This part joins the poles of two neighbouring battery cells in series. It carries 50 A continuously.

Datum: midway between the two poles, level with their tops. The poles are aluminium, 41 mm apart, each 18 mm along the row and 20 mm across. As the cells age they swell, and the distance between the poles changes; the joints must not take that strain.

Room:
- below, between the poles: a plastic face at -1 mm
- above: an insulating cover at +5.5 mm
- across the row: 17 mm each way
- along the row: 40 mm each way

A nickel sensing tab, 6 mm wide, lies on top. It is centred 11 mm from the middle along the row, comes in from one side and ends 6 mm short of the poles' centre line. It needs a flat seat level with your part's top face over the poles.

The space is sealed and dry, at -10 to 40 °C outside. Volume is 540,000 a year.

Two aluminium poles call for an aluminium bar: the same metal welds cleanly by laser, and grade 1350 conducts well. A progressive die blanks the bar and forms its hump.

The section is 24 x 2 mm, so 50 A gives 50 / 48 = 1.0 A/mm². The bar is 63 mm long and reaches 2 mm past each pole, which leaves the weld some margin.

A flat bar would pass the cells' swelling straight into the welds. Between the poles there are 41 - 18 = 23 mm free, and there the bar rises in a hump with 30 degree flanks, which opens and closes instead. The hump lifts the underside by 2.5 mm, so its top is at 4.5 mm, 1 mm below the cover. It is short enough to leave the sensing tab's seat flat.

A 3 mm hole over the middle of each pole lets the welding camera find it.

CAD program (build123d, mm):

```python
"""Cell bar. The hump gives as the cells swell, and spares the welds."""

from itertools import pairwise
from math import radians, tan
from build123d import *

CELL_T = 40
PAD_GAP = 1
CELL_PITCH = CELL_T + PAD_GAP
BAR_L = 63
BAR_W = 24
BAR_T = 2
SIGHT_HOLE = 3
HUMP_H = 2.5
HUMP_CREST = 4
HUMP_ANGLE = 30


def discs(d, at=((0, 0),), plane=Plane.XY):
    with BuildSketch(plane) as outline:
        with Locations(*at):
            Circle(d / 2)
    return outline.sketch


def bent(points, t, plane=Plane.XY, radii=None):
    """The section of a sheet t thick that lies left of the line through points; inside radii of t unless given."""
    line = [Vector(p) for p in points]
    normals = [(b - a).normalized().rotate(Axis.Z, 90) for a, b in pairwise(line)]
    mitres = [normals[0], *((m + n) / (1 + m.dot(n)) for m, n in pairwise(normals)), normals[-1]]
    other = [p + m * t for p, m in zip(line, mitres)]
    with BuildSketch(plane) as section:
        Polygon(*line, *other[::-1], align=None)
        for i, (m, n) in enumerate(pairwise(normals), 1):
            inside, outside = (other[i], line[i]) if m.cross(n).Z > 0 else (line[i], other[i])
            r = radii[i - 1] if radii else t
            fillet(section.vertices().sort_by_distance(inside)[0], r)
            fillet(section.vertices().sort_by_distance(outside)[0], r + t)
    return section.sketch


def pierce(sketch, reach=200):
    """Cuts a sketch through the part that is being built, to both sides of its plane."""
    extrude(sketch, reach, both=True, mode=Mode.SUBTRACT)


end, crest = BAR_L / 2, HUMP_CREST / 2
foot = crest + HUMP_H / tan(radians(HUMP_ANGLE))
with BuildPart() as part:
    extrude(bent([(-end, 0), (-foot, 0), (-crest, HUMP_H), (crest, HUMP_H), (foot, 0), (end, 0)], BAR_T, Plane.XZ), BAR_W / 2, both=True)
    fillet(part.edges().filter_by(Axis.Z), 3)
    pierce(discs(SIGHT_HOLE, [(-CELL_PITCH / 2, 0), (CELL_PITCH / 2, 0)]))  # the welding camera finds the poles through these

result = part.part
```
